Please design the dozer blade for a rover that pushes dry sand. Datum: the arms' pivot axis, 137 mm above the ground.

The blade sits between two arms whose inner faces are 184 mm apart. Each arm offers two M4 clearance holes, 128 mm from the pivot and 8 mm to either side of its centreline. Each arm is 24 mm wide and ends 8 mm beyond the holes. The arms swing from 82 degrees below level to 2 degrees above.

At the lowest position the edge must cut at least 4 mm deep. The tracks are 176 mm wide overall and reach up to 10 mm ahead of the pivot as they run and are tightened, at 35 mm above ground, and curve back above and below that on a 37 mm radius; the blade must clear a wider strip, within 250 mm. While it cuts, its top must stay below 61 mm above ground, where a sensor looks out.

Soil pushes with 8 N anywhere along the edge. Only the right arm is driven, the left one turns freely, so up to 1.14 N m has to cross the blade. Weight at the nose tips the rover. Ten a year.

Torque has to cross 184 mm from a driven arm to a free one, and that shapes the blade more than the soil does. A bare 3 mm face would have a torsional stiffness of about 1 N m/rad. A closed box behind it, with 1.4 mm walls around some 400 mm², brings this to about 40 N m/rad. A full push at the left end then still moves the edge there by about 4 mm, which I accept for the low weight.

PA12 printed in powder makes face and box in one piece, without supports or a tool. A 5 mm hole in each end of the box lets the powder out.

The face is 220 mm wide; between its rounded corners the edge still reaches about 13 mm beyond each track. It is hollow toward the soil, about 35 mm high, and bevelled to a 1 mm edge that lies 147 mm from the pivot and cuts 5 mm deep.

The box's ends are 3 mm thick, with bosses for heat-set M4 inserts, since threads in nylon would wear. The holes for them are 5.6 mm, for a usual M4 insert; 5 mm would be about 0.6 mm too small, and the insert could split its boss. The bosses keep 2.2 mm of wall. If the insert's maker gives another size, the holes must follow it before the blade is printed. At the lowest position the rear bosses come back to 5 mm ahead of the pivot, but so low that they clear the curve of the tracks by about 3 mm. The edge will wear too, and needs testing.

CAD program (build123d, mm):

```python
"""Blade. Built about the pivot, with the arms 58 degrees below level, z up and the soil toward -y. A hollow face with a bevelled edge, and behind it a box whose ends are screwed to the arms."""

from math import cos, radians, sin
from build123d import *

GRID = 8
BEAM_T = 8
BEAM_PITCH = 2 * GRID
BEAM_HOLES = 9
ARM_X = 96
ARM_SLOPE = 58
ARM_IN = ARM_X - BEAM_T / 2
ARM_SPAN = (BEAM_HOLES - 1) * BEAM_PITCH
BLADE_W, BLADE_T, BLADE_CORNER, BLADE_BEVEL, BLADE_LAND = 220, 3, 11, 5, 1
BLADE_FACE = ((-78, -82), (-83, -99), (-91, -115))  # top, middle and edge, as y and z from the pivot
BOX_CORNERS, BOX_ROOTS, BOX_WALL, BOX_END = ((118, -5), (134, -5)), (0.1, 0.8), 1.4, 3  # rear corners along and across the arm; shares of the way down the face
INSERT_D, INSERT_L, INSERT_BOSS_D, INSERT_BOSS, DRAIN_D, DRAIN_AT = 5.6, 8, 10, 11, 5, (122.5, 0)  # heat-set M4 inserts, by the diameter of their holes, and a way out for the powder
X, Y, Z = Vector(1, 0, 0), Vector(0, 1, 0), Vector(0, 0, 1)
DOWN = (Align.CENTER, Align.CENTER, Align.MAX)


def at(x, y, z, up=Z, along=None):
    """The place of a piece whose own z points along up, and its own x along along."""
    return Plane((x, y, z), x_dir=along or (Y if abs(up.X) else X), z_dir=up).location


def on_arm(along, across):
    """y and z from the pivot of a point so far down the arm, and so far toward its front edge."""
    a = radians(ARM_SLOPE)
    return -along * cos(a) - across * sin(a), -along * sin(a) + across * cos(a)


BLADE_BOLTS = [on_arm(ARM_SPAN, row) for row in (-GRID, GRID)]

face = Edge.make_three_point_arc(*BLADE_FACE)

def behind(share, depth):
    return face @ share + Z.cross(face % share) * depth

bevel, ends = 1 - BLADE_BEVEL / face.length, (Plane.YZ.offset(-ARM_IN), Plane.YZ.offset(ARM_IN - INSERT_BOSS))
with BuildSketch() as box:
    roots = [behind(share, BLADE_T - BOX_WALL) for share in (BOX_ROOTS[0], sum(BOX_ROOTS) / 2, BOX_ROOTS[1])]
    with BuildLine():
        ThreePointArc(*roots)
        Polyline(roots[0], *[on_arm(*corner) for corner in BOX_CORNERS], roots[2])
    make_face()
with BuildPart() as body:
    with BuildSketch(Plane.YZ):
        with BuildLine():
            ThreePointArc(*BLADE_FACE)
            Polyline(face @ 1, behind(1, BLADE_LAND), behind(bevel, BLADE_T))
            ThreePointArc(behind(bevel, BLADE_T), behind(0.5, BLADE_T), behind(0, BLADE_T))
            Line(behind(0, BLADE_T), face @ 0)
        make_face()
    extrude(amount=BLADE_W / 2, both=True)
    with BuildSketch(Plane.XZ) as front:
        with Locations((0, BLADE_FACE[2][1] - 0.2)):
            Rectangle(BLADE_W + 0.2, BLADE_W, align=(Align.CENTER, Align.MIN))
        fillet(front.vertices().group_by(Axis.Y)[0], BLADE_CORNER)
    extrude(amount=BLADE_W, mode=Mode.INTERSECT)
    with BuildSketch(Plane.YZ):
        add(box.sketch)
    extrude(amount=ARM_IN, both=True)
    with BuildSketch(Plane.YZ):
        add(box.sketch)
        offset(amount=-BOX_WALL)
    extrude(amount=ARM_IN - BOX_END, both=True, mode=Mode.SUBTRACT)
    with BuildSketch(*ends):
        with Locations(*BLADE_BOLTS):
            Circle(INSERT_BOSS_D / 2)
    extrude(amount=INSERT_BOSS)
    with Locations(*[at(side * ARM_IN, y, z, X * side) for side in (-1, 1) for y, z in BLADE_BOLTS]):
        Cylinder(INSERT_D / 2, INSERT_L + 1, align=DOWN, mode=Mode.SUBTRACT)
    with Locations(at(0, *on_arm(*DRAIN_AT), X)):
        Hole(DRAIN_D / 2)

result = body.part
```
